- A milling head moves 762 mm up and down and must take one end of a drag chain with it. This part links the two.
- Datum: the top right corner of the head's back plate, on its front face. The plate is 40 mm thick iron and free for fixing in its top 40 mm.
- The chain's end bracket covers 24 to 148 mm to the right and 96 to 171 mm up. Its seat lies 6 mm in front of the datum. It has two M6 screws, at 62 and 110 mm to the right, 136 mm up.
- The chain's middle runs 36 mm in front of the datum, upward, then bends back over the top.
- Room: a sheet cover stands 115 mm to the left.
- Load: about 5 kg of chain, cables and hoses; allow 100 N for starts and stops.
- Some coolant mist. 40 a year.

What is asked is an arm that reaches up and to the right from the head's corner and offers a seat 6 mm in front of it. A flat 6 mm plate does that without a bend, so it is laser-cut from S235 and powder coated.

The foot is 94 mm wide and reaches 35 mm down the head, 21 mm clear of the cover. Two M8 screws hold it, 55 mm apart. The chain hangs 160 mm from the outer one, so the inner one takes 100 x 160 / 55 = 290 N. The chain also hangs 36 mm in front, which bends the plate at its narrowest, 84 mm, by 100 x 36 / (84 x 6² / 6) = 7 N/mm².

The seat is as wide as the chain's end bracket, 124 mm. Its two M6 holes are tapped in the plate, one diameter deep, so no nuts are needed behind it. Slanted edges with rounded corners join foot and seat.

The part in CadQuery (millimetres):

```python
"""Chain driver.

x runs to the right, y up, z to the front. The origin lies on the plate's back, 86 mm to the right of the brief's datum and 151 mm above it.
"""

import cadquery as cq

CLEARANCE = {3: 3.4, 4: 4.5, 5: 5.5, 6: 6.6, 8: 9, 10: 11, 12: 13.5, 16: 17.5, 24: 26}
HEAD_CHAIN_WIDE = 116
CHAIN_END_XS = (-55, 20)
CHAIN_CHEEK = 4
CHAIN_PLATE_T = 6

half = HEAD_CHAIN_WIDE / 2 + CHAIN_CHEEK
driver = (
    cq.Workplane("XY")
    .polyline([(-180, -186), (-86, -186), (-86, -105), (-20, CHAIN_END_XS[0]), (half, CHAIN_END_XS[0]), (half, CHAIN_END_XS[1]), (-90, CHAIN_END_XS[1]), (-180, -90)])
    .close()
    .extrude(CHAIN_PLATE_T)
)
driver = driver.edges("|Z exc (<Y or >X)").fillet(20)
driver = driver.edges("|Z and (<Y or >X)").fillet(5)

# Clearance for the M8 cap screws, and M6 threads for the chain's end
driver = (
    driver.faces(">Z").workplane(origin=(0, 0, 0))
    .pushPoints([(-160, -170), (-105, -170)])
    .hole(CLEARANCE[8])
    .faces(">Z").workplane(origin=(0, 0, 0))
    .pushPoints([(-24, -15), (24, -15)])
    .hole(6)
)

result = driver
```
